A small footway vehicle is boarded over its front edge, where a 3 mm plastic lip covers the frame's foremost cross tube. Design the support that keeps this lip from bending under a foot: it joins the front face of the tube, which is aluminium, 40 mm square and 540 mm long. The lip's flat underside is level with the tube's top and reaches 49 mm ahead of that face at mid-width, 43 mm at 130 mm to either side and 25 mm at 220 mm; beyond that it curves down. A rider of 100 kg may put all his weight, 1,000 N, on the outermost edge through a shoe 90 mm wide. Rain and grit get underneath. Five are needed a year.

The part is a short shelf, so a flat plate welded to the tube is enough. I laser cut it from 6061-T6, with no folds and no tool, and paint it with the frame.

Thickness follows from the shoe on the edge. The plate stands out 43 mm, so 90 mm of its width bears 1,000 × 43 / (90 × 7.94² / 6) = 45 MPa. Beside a weld, 6061 keeps a yield of only about 105 MPa. A 4.76 mm plate would reach 126 MPa there and bend, so I take 7.94 mm.

The weld needs a bevel. The lip lies flat on top, so a square back edge would take a fillet only underneath, and a foot would tear that open from its root: with 5 mm legs it would see 1,000 × 43 / (90 × 3.5² / 6) = 234 MPa. The upper back edge therefore has a 4 mm bevel, which a hand router cuts after the laser. It is welded along its whole length and ground flush, besides the fillet underneath. The two welds lie about 6 mm apart, so one is pulled and the other pressed, at 1,000 × 43 / (6 × 90 × 3.5) = 23 MPa.

The plate is 440 mm wide. Its front edge follows the lip: 43 mm ahead of the tube over the middle, falling to 23 mm at the ends. It therefore stays under the flat and never presses on the curve. A 200 mm radius softens each change of direction, and 5 mm rounds the outer corners.

CAD program (CadQuery, mm):

```python
"""Step plate.

Forward is -Y, and the tube's front face is at y = 55. The plate's underside is at z = 0; its top goes level with the tube's top.
"""

import cadquery as cq

THICK = 7.94
TUBE = 40
FRONT_MEMBER_Y = 75
STEP_EDGE = [(220, 32, 5), (130, 12, 200)]
BEVEL = 4  # room for the upper weld, which is ground flush under the lip

half = [(STEP_EDGE[0][0], FRONT_MEMBER_Y - TUBE / 2), *[(x, y) for x, y, radius in STEP_EDGE]]

plate = (
    cq.Workplane("XY")
    .polyline(half + [(-x, y) for x, y in half[::-1]])
    .close()
    .extrude(THICK)
    .edges("|Z").edges(">>Y[1]").fillet(STEP_EDGE[0][2])
    .edges("|Z").edges("<Y").fillet(STEP_EDGE[1][2])
)

result = plate.faces(">Y").edges(">Z").chamfer(BEVEL)  # upper back edge
```
